This guard over a robotic mower's blades must let standing grass in and clippings out, yet stop a 12 mm test finger, and it may be driven against a root with 64 N. Heights count from the cutting plane and positions from the blade axis: the blades sweep a 200 mm circle, the disc's parts turn below 12 mm, and a hub of 37 mm diameter turns below 17 mm and one of 20 mm below 25 mm. Eight 3.5 mm screws on a 59 mm circle, the first at 22.5° to the direction of travel, hold the guard under the motor's casing at 27 mm, with the 1.6 mm flange of a rubber bellows between them. On the flange stands a 0.5 mm sealing bead, 70 mm across, that the guard must press evenly. The bellows rises above the guard in folds up to 112 mm across; the heads of the motor's screws hang 2.2 mm below the casing, within a 44 mm circle. Walls stand 114 mm to each side and 134 mm behind, and the ground is at least 30 mm below. 20,000 a year.

A closed skirt would stop fingers from the side but also flatten the grass. I use a hood with a comb instead. Its fins lie along the direction of travel at a 12 mm pitch and leave 9 to 9.6 mm between them. They reach 6 mm below the blades and stay 6 mm outside their circle. Their outer edges slant, which helps the guard to slide over what it meets instead of hooking.

The comb does not stop a finger from below. Its feet stand 24 mm above the ground at the lowest cut and 64 mm at the highest, so a 12 mm finger can pass under them and reach the blades. Fins long enough to close the highest gap would strike the ground at the lowest cut. The mower's outer shell must therefore keep its edge farther outside the blades' circle than the 80 mm length of a test finger; it stands at least 90 mm outside. A hand pushed farther under that edge can still be cut, so I ask the shell's designer for a lasting warning on its top: keep hands and feet out from under the mower.

The hood is 2.8 mm thick and slopes down to a lip 18 mm above the cut, where clippings leave. It has a radius of 130 mm, trimmed to 111 mm at the sides to clear the walls.

Ribs run above the hood for stiffness, and eight more under its middle carry the screw load, so the rubber flange is pressed between the screws too. Small bosses pass through that flange and stop on the casing, which sets the squeeze.

PP-GF30 is stiff and does not soften in wet grass. All fins point downward, so the mould opens without slides.

The part in FreeCAD (millimetres):

```python
"""Shield."""

import math
import FreeCAD as App
import Part
from FreeCAD import Vector

BOSS_DRAFT, RIB_DRAFT = 1.0, 0.7
CLEAR = {2.2: 2.7, 2.9: 3.4, 3.5: 4.0, 4.2: 4.8, "M4": 4.5}
CUT_R = 100
CUP_FLOOR = 27
SHIELD_BOLT_R = 29.5
CLAMP_SCREWS = 8
BELLOWS_FLANGE = 1.6
SHIELD_R, SHIELD_Y, SHIELD_WALL, SHIELD_KNEE, SHIELD_LIP, FIN_PITCH, FIN_FOOT = 130, 111, 2.8, 98, 18, 12, -6


def tan(degrees):
    return math.tan(math.radians(degrees))


def circle_of(radius, count, start=0.0):
    return [(radius * math.cos(a), radius * math.sin(a)) for a in (math.radians(start + 360 * k / count) for k in range(count))]


def profile(corners):
    """A face in the XZ plane through corners (x, z) or (x, z, radius)."""
    points = [Vector(c[0], 0, c[1]) for c in corners]
    count = len(points)
    arcs, ends = [], []
    for i, (c, p) in enumerate(zip(corners, points)):
        if len(c) > 2:
            u = (points[i - 1] - p).normalize()
            v = (points[(i + 1) % count] - p).normalize()
            half = u.getAngle(v) / 2
            reach = c[2] / math.tan(half)
            middle = p + (u + v).normalize() * (c[2] / math.sin(half) - c[2])
            ends.append((p + u * reach, p + v * reach))
            arcs.append(Part.Arc(ends[-1][0], middle, ends[-1][1]).toShape())
        else:
            ends.append((p, p))
            arcs.append(None)
    edges = []
    for i in range(count):
        if arcs[i]:
            edges.append(arcs[i])
        edges.append(Part.LineSegment(ends[i][1], ends[(i + 1) % count][0]).toShape())
    return Part.Face(Part.Wire(edges))


def turned(*corners, seam=0.0):
    """A section (radius, z), revolved about z, with its seam at that angle."""
    face = profile(corners).rotated(Vector(0, 0, 0), Vector(0, 0, 1), seam)
    return face.revolve(Vector(0, 0, 0), Vector(0, 0, 1), 360)


def rod(at, d, z0, z1):
    return Part.makeCylinder(d / 2, z1 - z0, Vector(*at, z0))


def boss(at, d, root, tip, draft=BOSS_DRAFT):
    """A drafted round, d across at its tip."""
    return Part.makeCone(d / 2 + (tip - root) * tan(draft), d / 2, tip - root, Vector(*at, root))


def rib(a, b, root, tip, thick=1.6):
    """A drafted rib along x from a to b, of that thickness at its tip."""
    inset = abs(tip - root) * tan(RIB_DRAFT)
    wires = []
    for z, dx, dy in ((root, 0, thick / 2 + inset), (tip, inset, thick / 2)):
        x0, x1, y0, y1 = a[0] + dx, b[0] - dx, a[1] - dy, a[1] + dy
        wires.append(Part.makePolygon([Vector(x0, y0, z), Vector(x1, y0, z), Vector(x1, y1, z), Vector(x0, y1, z), Vector(x0, y0, z)]))
    return Part.makeLoft(wires, True, True)


def round_about(shape, count):
    return [shape.rotated(Vector(0, 0, 0), Vector(0, 0, 1), 360 * k / count) for k in range(count)]


def flange_screws(radius):
    """The screws round a flange of the bellows."""
    return circle_of(radius, CLAMP_SCREWS, 180 / CLAMP_SCREWS)


def make_shield():
    """A hood over the disc, with a comb all round that reaches below the blades. Its fins lie in the way of travel:
    grass comes upright between them and clippings leave, but a finger cannot pass between them; their slanted fronts ride over what they meet."""
    top, bolts, count = CUP_FLOOR - BELLOWS_FLANGE, flange_screws(SHIELD_BOLT_R), SHIELD_Y // FIN_PITCH
    under = top - SHIELD_WALL
    # The comb's seam lies between two fins, the hood's where its rim is cut off
    comb = turned((CUT_R + 6.6, FIN_FOOT), (CUT_R + 13, FIN_FOOT), (SHIELD_R - 1, SHIELD_LIP - 2), (SHIELD_R - 0.9, SHIELD_LIP + 1.2), (CUT_R + 6, under), seam=3)
    shield = turned((24, under), (SHIELD_KNEE, under, 40), (SHIELD_R, SHIELD_LIP), (SHIELD_R - 0.1, SHIELD_LIP + SHIELD_WALL), (SHIELD_KNEE + 0.2, top, 43), (24, top), seam=90)
    shield = shield.common(Part.makeBox(2 * SHIELD_R + 2, 2 * SHIELD_Y, CUP_FLOOR, Vector(-SHIELD_R - 1, -SHIELD_Y, 0)))
    parts = []
    for k in range(-count, count + 1):
        fin = rib((-SHIELD_R, k * FIN_PITCH), (SHIELD_R, k * FIN_PITCH), top, FIN_FOOT - 1, 2.4)
        parts += fin.common(comb).Solids
    # Ribs above, and under the plate between the screws that squeeze the bellows' bead
    parts += round_about(rib((58, 0), (SHIELD_KNEE - 4, 0), top - 1, top + 3, 1.8), 12)
    parts += round_about(rib((25, 0), (70, 0), under + 1, under - 4, 1.8), CLAMP_SCREWS)
    parts += [boss(at, 7, top - 1, CUP_FLOOR) for at in bolts]
    shield = shield.multiFuse(parts).removeSplitter()
    return shield.cut([rod(at, CLEAR[3.5], 15, 30) for at in bolts]).removeSplitter()


result = make_shield()
Part.show(result)
```
